- A finger grip that folds away under a camera plate, hinged on a screw's head.
- Datum: where the screw's axis crosses the hinge line.
- Hinge: two eyes in the head, 1.7 mm in diameter and 4.2 mm deep, facing outwards with their mouths 12 mm apart.
- Heads: either 12 mm round, or 14 mm round with flats 12 mm apart at the eyes. Both are 4 mm high, centred on the datum. One ring must suit both.
- Folded, it must lie between the pocket's roof, 2 mm above the datum, and the plate's underside, 3 mm below. The nearest wall is 9.6 mm from the axis. The screw may stop at any angle.
- Lowered through 90 degrees, it must offer fingertips at least 5 mm below the underside and turn the screw with 1 N m.
- It must stay folded when shaken, outdoors and in salt air.
- 30,000 a year.

Because the screw can stop at any angle, I centre the bow on its axis: the reach is then 9.5 mm whichever way the ring folds, just inside the nearest wall. Lowered, it stands 6.5 mm below the plate. The bow's inside radius of 7.9 mm clears the 14 mm head by 0.9 mm.

Wire of 1.6 mm fits the 1.7 mm eyes and lies flat within the head's height. Each end stands 3 mm deep, and the knees begin 0.4 mm outside the head. They are bent to a 2 mm centre-line radius, which is tight, but the reach allows little more.

The material is stainless spring steel 301, bent open on a wire former and squeezed shut on the head. The knees get some overbend, so that the ends bind in their eyes and keep the ring folded; the closed shape doesn't show it.

The model, in OpenSCAD:

```openscad
// Ring, drawn closed on its screw. Until it is closed, the bow is straight for `opened` degrees on each side of the crown.

$fn = 96;

SMALL_HEAD = 12;
EYE_SPAN = SMALL_HEAD;  // across the eyes; the large head has two flats there, and takes the same ring
WIRE_D = 1.6;
RING_END = 3;  // each end stands 3 deep in the head
RING_BEND_R = 2;
KNEE_X = EYE_SPAN / 2 + 0.4;  // the knees start clear of the head
RING_LEG = KNEE_X - EYE_SPAN / 2 + RING_END;
RING_R = RING_BEND_R + norm([KNEE_X, RING_BEND_R]);
BOW_ANGLE = atan2(KNEE_X, RING_BEND_R);  // from the crown to each knee
opened = 0;

// The point of the round bow at so many degrees from the crown.
function bow_point(angle) = [RING_R * sin(angle), -RING_R * cos(angle)];

along = [-cos(opened), -sin(opened)];
crown = bow_point(opened) + along * (RING_R * opened * PI / 180);

// A circle of the wire, where the path has turned clockwise by `turn` from +x.
function section(point, turn) = [
    for (j = [0 : $fn - 1])
        let (a = 360 * j / $fn, out = WIRE_D / 2 * cos(a))
        [point.x + out * sin(turn), point.y + out * cos(turn), WIRE_D / 2 * sin(a)]
];

// The same point on the other side of the crown.
function mirrored(p) =
    let (d = 2 * ([p.x, p.y] - crown) * along)
    [p.x - d * along.x, p.y - d * along.y, p.z];

knee_turn = 180 - BOW_ANGLE;
knee_steps = ceil($fn * knee_turn / 360);
bow_steps = ceil($fn * (BOW_ANGLE - opened) / 360);

// From one end of the wire to the crown
half = [
    section([KNEE_X - RING_LEG, 0], 0),
    for (i = [0 : knee_steps])
        let (t = knee_turn * i / knee_steps)
        section([KNEE_X + RING_BEND_R * sin(t), RING_BEND_R * (cos(t) - 1)], t),
    for (i = [1 : bow_steps])
        let (b = BOW_ANGLE + (opened - BOW_ANGLE) * i / bow_steps)
        section(bow_point(b), 180 - b),
    if (opened > 0) section(crown, 180 - opened)
];

// Skins a row of sections, each with $fn points.
module sweep(sections) {
    last = len(sections) - 1;
    polyhedron(
        points = [for (s = sections) for (p = s) p],
        faces = [
            [for (j = [0 : $fn - 1]) j],
            for (i = [0 : last - 1]) for (j = [0 : $fn - 1])
                let (k = (j + 1) % $fn)
                [i * $fn + k, i * $fn + j, (i + 1) * $fn + j, (i + 1) * $fn + k],
            [for (j = [$fn - 1 : -1 : 0]) last * $fn + j]
        ],
        convexity = 4
    );
}

module ring() {
    sweep([
        for (s = half) s,
        for (i = [len(half) - 2 : -1 : 0]) [for (p = half[i]) mirrored(p)]
    ]);
}

ring();
```
